A flautist's little finger slides sideways from one touchpiece onto this one, which must turn under the skin to ease the move. It is the low C touch of a foot joint.

It runs on a fixed steel axle, 2.19 mm in diameter, that stands out of a lever's boss 3.4 mm across. From the boss's face to the underside of the axle's head is 11.7 mm. The head is 2.7 mm across and 1.3 mm thick, and the finger must not feel it.

The neighbouring touchpiece runs alongside with its edge 3.2 mm from the axle's centre. Its top is 1.9 to 2.4 mm above that centre, and the roller should stand just proud of it. On the other side a spring peg comes within 3.0 mm of the centre when the key is down. Endwise there is room for 14.5 mm from the boss.

Expect presses of 10 N and sweat. It must match a silver-plated flute; 4,000 a year.

The crown must top 2.4 mm and stay inside 3.0 mm, so the radius is 2.55 mm. It stands 0.15 to 0.65 mm above the neighbouring touchpiece and clears the peg by about 0.5 mm.

The roller is 13 mm long. Over the last 3.5 mm at each end it curves down to 3.4 mm, which meets the boss flush and gives the finger no edge to catch.

The bore is 2.25 mm, 0.06 mm over the axle. Its bearing length is 11.5 mm, so 0.2 mm of end play remains under the head. A recess, 2.8 mm across and 1.5 mm deep, hides the head. It leaves a rim only 0.3 mm thick at the very end, which is the price of the slim end.

It is turned from nickel silver bar in one chucking, tumbled and silver plated, with the bore masked so that the running fit stays.

CAD program (CadQuery, mm):

```python
"""Roller."""

import math

import cadquery as cq

ROLLER_D = 5.1
ROLLER_L = 13
ROLLER_END_D = 3.4
ROLLER_TAPER = 3.5
ROLLER_BORE = 2.25
ROLLER_RECESS_D = 2.8
ROLLER_RECESS_L = 1.5

big, small = ROLLER_D / 2, ROLLER_END_D / 2

# crown arc, tangent to the cylindrical middle
drop = big - small
crown_r = (drop**2 + ROLLER_TAPER**2) / (2 * drop)
half_angle = math.asin(ROLLER_TAPER / crown_r) / 2
mid_x = big - crown_r * (1 - math.cos(half_angle))
mid_z = ROLLER_TAPER - crown_r * math.sin(half_angle)

result = (
    cq.Workplane("XZ")
    .lineTo(small, 0)
    .threePointArc((mid_x, mid_z), (big, ROLLER_TAPER))
    .lineTo(big, ROLLER_L - ROLLER_TAPER)
    .threePointArc((mid_x, ROLLER_L - mid_z), (small, ROLLER_L))
    .lineTo(0, ROLLER_L)
    .close()
    .revolve(360, (0, 0, 0), (0, 1, 0))
    .faces(">Z")
    .workplane(origin=(0, 0, ROLLER_L))
    .cboreHole(ROLLER_BORE, ROLLER_RECESS_D, ROLLER_RECESS_L)
)
```
